Design the shaft of a drone's outrunner motor, whose rotor hangs below its bearings. Heights run up from the lower bearing's underside, in mm.

- Two 688 bearings (8 × 16 × 5) at 0 to 5 and 12.5 to 17.5. Their inner rings must slide under a spring's preload.
- Wave washer on the upper bearing, 1 high as fitted, 15 N; above it a DIN 471 circlip for 8 mm.
- Rotor bell: 8 mm bore from 0 to −7, permanently fixed to the shaft. It bears on the lower bearing itself.
- Propeller hub under the bell: 9.4 thick there, centred by an 11.1 mm bore.
- A circuit board lies at 22.5.
- Torque passes from bell to hub by their own screws. Thrust goes from bell to bearing.
- At rest the 0.2 kg rotor hangs on the shaft, at up to 3 g.
- Outdoors, in rain; 1,600 a year.

Neither thrust nor torque runs through this shaft. It centres the rotor, and its circlip holds the washer's 15 N of preload, which outweighs the 6 N of hanging rotor. Fits matter more than strength.

It is turned from stainless 420, hardened to 48 HRC so the sliding rings don't wear it, and ground on its seats. The bearing journal measures 7.99 mm, a g6 fit, so both inner rings can move under the washer. The bell's seat is 8.028 mm, an s6 press fit.

The circlip groove starts at 18.5, right above the washer, and is 7.6 mm across and 0.9 wide. The shaft ends at 20.9, 1.6 mm short of the board.

Below the bell, a head 11 mm across and 2 mm high stops the press fit and centres the propeller hub. So bell and propeller share one axis without a separate pilot.

A relief groove in the seat right above the head, 1 wide and 7.6 across, lets the grinding wheel run out. In a plain corner the wheel would leave a radius, which would keep the bell off the head by up to as much.

The model, in build123d:

```python
"""Motor shaft, a solid turned piece. z runs up, and the lower bearing's underside lies at z = -36.5."""

from build123d import *

BELL_Z = -43.5
SHAFT_D = 8
BEARING_W = 5
BEARING_ZS = (-24, -36.5)
WAVE_FITTED = 1


def outline(points, plane=Plane.XY):
    """A sketch through corners (u, v) or (u, v, radius)."""
    if sum(a[0] * b[1] - a[1] * b[0] for a, b in zip(points, [*points[1:], points[0]])) < 0:
        points = points[::-1]
    with BuildSketch(plane) as sketch:
        Polygon(*[p[:2] for p in points], align=None)
        for u, v, r in (p for p in points if len(p) > 2 and p[2]):
            fillet(sketch.vertices().sort_by_distance((u, v, 0))[0], r)
    return sketch.sketch


def turned(profile, mode=Mode.ADD, axis=Axis.Z):
    """Revolves corners (radius, length along the axis)."""
    if axis == Axis.Z:
        revolve(outline(profile, Plane.XZ), axis, mode=mode)
    else:
        revolve(outline([(p[1], p[0], *p[2:]) for p in profile], Plane.XZ), axis, mode=mode)


CLIP_Z = BEARING_ZS[0] + BEARING_W + WAVE_FITTED
JOURNAL_R, BELL_SEAT_R = SHAFT_D / 2 - 0.005, SHAFT_D / 2 + 0.014  # g6, so that the inner rings slide under the preload, and s6
SHAFT_PROFILE = [(3.6, CLIP_Z + 2.4), (JOURNAL_R, CLIP_Z + 2), (JOURNAL_R, CLIP_Z + 0.9), (3.8, CLIP_Z + 0.9), (3.8, CLIP_Z), (JOURNAL_R, CLIP_Z), (JOURNAL_R, BEARING_ZS[1]), (BELL_SEAT_R, BEARING_ZS[1] - 0.5), (BELL_SEAT_R, BELL_Z + 1), (3.8, BELL_Z + 1), (3.8, BELL_Z), (5.5, BELL_Z), (5.5, BELL_Z - 2)]  # the grinding wheel runs out in the groove above the head
profile = SHAFT_PROFILE

with BuildPart() as piece:
    turned([(0, profile[0][1]), *profile, (0, profile[-1][1])])

result = piece.part
```
